Each year 600,000 of these carry line and neutral in a 230 V plug, at 16 A, from a flexible copper core of 1 to 2.5 mm² into a socket's sprung sleeve. Take the back of the plug's 2.5 mm plastic floor as datum. The pin passes through a 4.9 mm hole there and must be 5 mm across where it enters the sleeve, reaching 38.5 mm forward. Behind the floor it has a round pocket of 8.7 mm, which closes 19.2 mm back except for a wire entry on the axis. An M3.5 x 0.6 clamping screw enters from one side, 14.5 mm back, and presses with 1,570 N. Plugging and unplugging push and pull with up to 50 N.

Pin and terminal are one piece, so no joint between them can loosen or warm up. Free-cutting brass turns cleanly from 8.5 mm bar, and the bar's own diameter serves as the terminal.

The 5 mm pin carries 16 A on 19.6 mm², or 0.8 A/mm². Its tip tapers at 35 degrees a side to a 2.5 mm flat and is blended, so it finds the sleeve without scraping it.

The step from 8.5 to 5 mm gives a shoulder of 37 mm². A 50 N pull puts 1.3 MPa on the plastic floor. The terminal ends 19 mm back, 0.2 mm short of the pocket's end, which takes the push.

The wire bore is 3.6 mm across and 10.5 mm deep, with a chamfered mouth. Its 2.45 mm wall gives the screw about four turns of thread. The tapped hole stops at the bore's axis, so the wall opposite stays whole under the screw's force.

The part in OpenSCAD (millimetres):

```openscad
// Live pin.

$fn = 96;
eps = 0.01;

// a pin's tip: flat and blend radius in diameters, taper a side
NOSE_FLAT = 0.5;
NOSE_BLEND = 0.6;
NOSE_ANGLE = 35;
LIVE_D = 5;
LIVE_L = 36;
FLANGE_T = 3.5;
FLOOR_X = 1;
TERMINAL_D = 8.5;
WIRE_D = 3.6;
CHAMFER = 0.4;
LIVE_SCREWS = [-14.5];
SCREW_TO_END = 4.5;
SCREW_TO_BOTTOM = 6;
SCREW_D = 3.5;

// Revolves (x, radius) points about the X axis.
module turned(points) {
    rotate([0, 90, 0])
        rotate_extrude()
            polygon([for (p = points) [p[1], p[0]]]);
}

function terminal_end(screws) = min(screws) - SCREW_TO_END;

function nose_length(d) = (1 - NOSE_FLAT) * d / 2 / tan(NOSE_ANGLE);

// The arc that blends the nose's taper into the pin's side, from the tip back.
function nose_blend(tip, d, steps = 16) =
    let (
        r = NOSE_BLEND * d,
        x = tip - nose_length(d) - r * tan(NOSE_ANGLE / 2)
    )
    [for (i = [0:steps])
        let (a = 90 - NOSE_ANGLE * (1 - i / steps))
        [x + r * cos(a), d / 2 - r + r * sin(a)]];

d = LIVE_D;
length = LIVE_L;
screws = LIVE_SCREWS;

tip = FLANGE_T - FLOOR_X + length;
end = terminal_end(screws);
bottom = max(screws) + SCREW_TO_BOTTOM;

difference() {
    turned(concat(
        [[tip, 0], [tip, NOSE_FLAT * d / 2]],
        nose_blend(tip, d),
        [[0, d / 2], [0, TERMINAL_D / 2], [end + CHAMFER, TERMINAL_D / 2],
         [end, TERMINAL_D / 2 - CHAMFER], [end, 0]]
    ));

    // Pillar terminal: wire bore and tapped holes
    turned([
        [end - eps, 0], [end - eps, WIRE_D / 2 + CHAMFER + eps],
        [end + CHAMFER, WIRE_D / 2], [bottom, WIRE_D / 2],
        [bottom + 0.3 * WIRE_D, 0]
    ]);
    for (x = screws)
        translate([x, 0, 0])
            cylinder(d = SCREW_D, h = TERMINAL_D);
}
```
